This is the rear half of the operating arm of a hand juice press: hinged at the back, pushing a link in the middle, holding a handle tube in front. Datum is the hinge axis, with x along the arm and z up.

Hinge and link pins are 5 mm, at x = 0 and 72.5. Bracket and link are each 22 mm wide over their bushes. The bracket's top stays within 12.6 mm of the hinge axis, and a stop lies 12.5 mm behind the axis and 8.5 mm below it; the open arm should lean on it 20 to 35 degrees past upright.

The 20 mm tube runs at z = -2.5. Its end sits in a plastic seat, x = 51 to 118.5, 22.8 mm wide, topping out at z = 13.9, with screw bosses facing both sides at x = 92, z = ±8.

The hand gives 200 N down at x = 280; the link pushes up with 772 N. Wet hands, 30,000 a year.

The bending peaks at the link pin, 200 × 207.5 mm = 41.5 N m. A channel suits this: it straddles bracket and link, and hides the seat. In 2 mm S235, 27 mm wide and 32 mm deep, its section modulus is about 930 mm³: 45 MPa, or 51 at the seat's screw holes. Inside there are 23 mm for the 22 mm neighbours.

A progressive die folds the cheeks down from the web. The web's front end folds down as a wall 148 mm from the hinge and is tack-welded to lugs on the cheeks. The tube bears on this wall, through a 20.5 mm hole set 0.2 mm high so that the load lands on its lower edge. The wall reaches 2 mm below the cheeks, which leaves 5.4 mm of metal under the hole.

The web starts right above the hinge, its underside 14 mm up. Its rear edge meets the stop 27 degrees past upright. Pin holes are 5.3 mm, to leave room for the powder coat. Both cheeks also have an open 5 mm hole.

The model, in CadQuery:

```python
"""Lever."""

import cadquery as cq

SHEET = 2
SEAM = 0.4
LEVER_L, LEVER_W, LEVER_H, LEVER_TAIL, LINK_ARM = 148, 27, 32, 9.5, 72.5
NOSE_Z, NOSE_R = -18, 6  # the front wall's lower edge
LUG_Z = -11.5  # the wall's shoulders are tack-welded to lugs of the cheeks; the beads are left off
EYE_D, EYE_AT = 5, (48, -9)  # open hole through both cheeks
WEB_Z = LEVER_H / 2 - SHEET
SEAT_SCREWS = [(92, -8), (92, 8)]
TUBE_Z = -2.5
TUBE_HOLE, TUBE_HOLE_Z = 20.5, TUBE_Z + 0.2  # raised, so that the tube bears on its lower edge
SEAT_SCREW_HOLE = 4.5
PIN_HOLE = 5.3
LEVER_CHEEK = [(0, WEB_Z - SHEET), (-LEVER_TAIL, 6, 8), (-LEVER_TAIL, -8, 10), (0, -LEVER_H / 2, 12), (LEVER_L + 1, -LEVER_H / 2, 1), (LEVER_L + 1, LUG_Z, 1),
               (LEVER_L - SHEET - SEAM, LUG_Z), (LEVER_L - SHEET - SEAM, WEB_Z - SHEET)]
LEVER_NOSE = [(LEVER_W / 2, WEB_Z - SHEET, 1), (LEVER_W / 2, LUG_Z), (LEVER_W / 2 - SHEET - SEAM, LUG_Z), (LEVER_W / 2 - SHEET - SEAM, NOSE_Z, NOSE_R)]


def outline(workplane, corners, depth):
    """A prism through corners, rounded where a corner has a radius."""
    body = workplane.polyline([c[:2] for c in corners]).close().extrude(depth)
    for x, y, *r in corners:
        if r:
            middle = workplane.plane.toWorldCoords((x, y, depth / 2))
            body = body.edges(cq.selectors.NearestToPointSelector(middle.toTuple())).fillet(r[0])
    return body


edge, side, top = 2 * SHEET, LEVER_W / 2, LEVER_H / 2

cheek = outline(cq.Workplane("XZ", origin=(0, SHEET - side, 0)), LEVER_CHEEK, SHEET)

# the folds have an inner radius of SHEET and an outer radius of edge
web = outline(
    cq.Workplane("YZ"),
    [(-side, 0), (-side, top, edge), (side, top, edge), (side, 0),
     (side - SHEET, 0), (side - SHEET, WEB_Z, SHEET), (SHEET - side, WEB_Z, SHEET), (SHEET - side, 0)],
    LEVER_L - edge,
)

# the web folds down into the front wall
front = outline(
    cq.Workplane("XZ", origin=(0, side - edge, 0)),
    [(LINK_ARM, top), (LEVER_L, top, edge), (LEVER_L, 0),
     (LEVER_L - SHEET, 0), (LEVER_L - SHEET, WEB_Z, SHEET), (LINK_ARM, WEB_Z)],
    2 * (side - edge),
)
nose = outline(
    cq.Workplane("YZ", origin=(LEVER_L - SHEET, 0, 0)),
    [*LEVER_NOSE[::-1], *((-y, z, *r) for y, z, *r in LEVER_NOSE)],
    SHEET,
)

tube_hole = cq.Workplane("YZ", origin=(LEVER_L, 0, TUBE_HOLE_Z)).circle(TUBE_HOLE / 2).extrude(-SHEET)
pin_holes = cq.Workplane("XZ").pushPoints([(0, 0), (LINK_ARM, 0)]).circle(PIN_HOLE / 2).extrude(side, both=True)
eye = cq.Workplane("XZ").pushPoints([EYE_AT]).circle(EYE_D / 2).extrude(side, both=True)
screw_holes = cq.Workplane("XZ").pushPoints(SEAT_SCREWS).circle(SEAT_SCREW_HOLE / 2).extrude(side, both=True)

result = (
    web.union(cheek)
    .union(cheek.mirror("XZ"))
    .union(front)
    .union(nose)
    .cut(tube_hole)
    .cut(pin_holes)
    .cut(eye)
    .cut(screw_holes)
)
```
